We need the short upright between a floor lamp's hub and its lamp holder. The mains cord runs through it in a sleeve 6.8 mm across.

Measure from the top of the hub's boss, where the part stands. Below that are a 10.2 mm hole through 12.5 mm of metal, a 0.9 mm toothed washer, a 3 mm M10 x 1 nut, and a cord grip that needs at least 6 mm of the same thread. The holder's entry face sits 80 mm above the boss. Its M10 x 1 entry is 10 mm deep, and it must tighten against a shoulder.

The lamp tips over a foot when the shade's top rim, 311 mm above the boss, is pushed with 9 N, so that is the worst side load. Dry indoor use, 20,000 a year.

The cord decides the bore: 7 mm passes the 6.8 mm sleeve. An M10 x 1 thread round that bore leaves a thin wall, so I check it first. A push of 9 N at 311 mm is 2.8 N m. On the thread's root, 8.77 mm outside and 7 mm inside, that gives about 71 MPa, well under the 235 MPa of S235 steel.

Drawn tube of 12 mm, sawn to length and turned down at both ends, gives a 1 mm shoulder for the boss and another for the holder, 80 mm apart.

The lower end is 23 mm long. After the hub, washer and nut, 6.6 mm is left for the cord grip. The upper end is 9 mm, so it doesn't bottom in the 10 mm entry. A relief 2 mm wide there lets the holder close on its shoulder. The lower end needs none, since its first 12.5 mm lies in a clear hole. All end edges have 0.4 mm chamfers, which spare the sleeve.

CAD program (CadQuery, mm):

```python
"""Stem. Origin: the shoulder that stands on the boss."""

import cadquery as cq

STEM_D, STEM_L = 12, 80
STEM_BORE = 7
THREAD = 10
THREAD_UP, THREAD_DOWN, RELIEF_D, RELIEF_W = 9, 23, 8.7, 2
STEM_CHAMFER = 0.4

stem = (
    cq.Workplane("XY", origin=(0, 0, -THREAD_DOWN))
    .circle(THREAD / 2)
    .extrude(THREAD_DOWN)
    .faces(">Z")
    .workplane()
    .circle(STEM_D / 2)
    .extrude(STEM_L)
    .faces(">Z")
    .workplane()
    .circle(RELIEF_D / 2)
    .extrude(RELIEF_W)
    .faces(">Z")
    .workplane()
    .circle(THREAD / 2)
    .extrude(THREAD_UP - RELIEF_W)
    .faces(">Z")
    .workplane()
    .hole(STEM_BORE)
    .faces("<Z or >Z")
    .edges()
    .chamfer(STEM_CHAMFER)
)

result = stem
```
